Work table of a dispensing robot. Operators clamp trays of parts on it, and it runs back and forth under the glue outlet.

Datum: centre of the table, x across, y rearward.
- Support: two strips, 16 mm wide and 120 mm long, centred at x ±80, with M5 threads at y ±45 and a 6 mm pin at y 0 in each: a round dowel at x -80, a diamond pin at x 80.
- Trays of 350 × 300 mm must lie fully on it.
- Jigs: M4 screws on a 100 mm grid, and two 5 mm pins at x ±150, y 150.
- Load: 100 N; at the middle of a side edge it may sink 0.25 mm at most.
- A stop button, whose edge is at x 233, must stay free when the table passes it.
- Glue drips must not get through to the drive below.
- 200 a year.

The stop button limits the width: 460 mm ends at x 230 and passes 3 mm beside it. With 380 mm of length the tray has 40 mm to spare front and rear.

Thickness follows from the side edge, 150 mm outside the nearer line of screws; the two lines are 160 mm apart. Counting only the 120 mm strip over the supports, 100 N sinks it 100 × 150² × (150 + 160) / (3 × 70,000 × 120 × 12³ / 12) = 0.19 mm at 12 mm thick. At 10 mm it would be 0.33 mm.

Twelve millimetres also leaves 2 mm of metal under the M4 holes, so all twenty are blind and drips stay on top. The two reamed pin holes are blind as well. The four M5 screw heads are sunk below the surface, clear of the trays.

I cut it from 6061-T6 plate, face both sides on a vacuum table for flatness, and anodise it.

The model, in build123d:

```python
"""Table."""

from build123d import *

PITCH = {3: 0.5, 4: 0.7, 5: 0.8, 6: 1, 8: 1.25}
CORE = {3: 2.5, 4: 3.3, 5: 4.2, 6: 5, 8: 6.8}
CLEAR = {3: 3.4, 4: 4.5, 5: 5.5, 6: 6.6, 8: 9}
COUNTERBORE = {3: (6.5, 3.3), 4: (8, 4.4), 5: (10, 5.4)}
TABLE_W = 460
TABLE_L = 380
TABLE_T = 12
RISER_X = 80
TABLE_SCREW_Y = 45
SLED_DOWEL = 6
FIXTURE_PITCH = 100  # blind M4 threads and two reamed holes take clamps and jigs
FIXTURE_THREADS = [(FIXTURE_PITCH * i, FIXTURE_PITCH * (j - 1.5)) for i in range(-2, 3) for j in range(4)]
FIXTURE_DOWEL, FIXTURE_DOWELS = 5, [(s * 1.5 * FIXTURE_PITCH, 1.5 * FIXTURE_PITCH) for s in (-1, 1)]
UP = (0, 0, 1)
RIGHT = (1, 0, 0)
REAR = (0, 1, 0)
HANGING = (Align.CENTER, Align.CENTER, Align.MAX)
CUT = Mode.SUBTRACT


def seats(points, out):
    """A place at each point, with its z along out."""
    return [Plane(p, x_dir=REAR if abs(out[0]) > 0.9 else RIGHT, z_dir=out).location for p in points]


def grid(dx, dy, x=0, y=0):
    return [(x + i * dx / 2, y + j * dy / 2) for i in (-1, 1) for j in (-1, 1)]


def level(points, z):
    return [(x, y, z) for x, y in points]


def drill(points, out, d, depth, mouth=0):
    """Plain holes, with a 90 degree mouth of that diameter."""
    with Locations(*seats(points, out)):
        Cylinder(d / 2, depth, align=HANGING, mode=CUT)
        if mouth:
            Cone(0, mouth / 2, mouth / 2, align=HANGING, mode=CUT)


def pointed(points, out, d, depth, mouth=0):
    """Blind holes that end in the drill's point."""
    drill(points, out, d, depth, mouth)
    with Locations(*seats([Vector(p) - Vector(out) * depth for p in points], out)):
        Cone(0, d / 2, 0.3 * d, align=HANGING, mode=CUT)


def tap(points, out, m, grip):
    """Blind threads for screws that go in by grip."""
    drill(points, out, m, grip + 1.5 * PITCH[m])
    pointed(points, out, CORE[m], grip + 3.5 * PITCH[m])


def counterbore(points, out, m, depth):
    drill(points, out, CLEAR[m], depth)
    drill(points, out, *COUNTERBORE[m])


TABLE_SCREWS = grid(2 * RISER_X, 2 * TABLE_SCREW_Y)
TABLE_DOWELS = [(-RISER_X, 0), (RISER_X, 0)]

with BuildPart() as table:
    with BuildSketch():
        RectangleRounded(TABLE_W, TABLE_L, 3)
    extrude(amount=TABLE_T)
    counterbore(level(TABLE_SCREWS, TABLE_T), UP, 5, TABLE_T)
    drill(level(TABLE_DOWELS, TABLE_T), UP, SLED_DOWEL, TABLE_T)
    tap(level(FIXTURE_THREADS, TABLE_T), UP, 4, 6.5)
    pointed(level(FIXTURE_DOWELS, TABLE_T), UP, FIXTURE_DOWEL, 8)

result = table.part
```
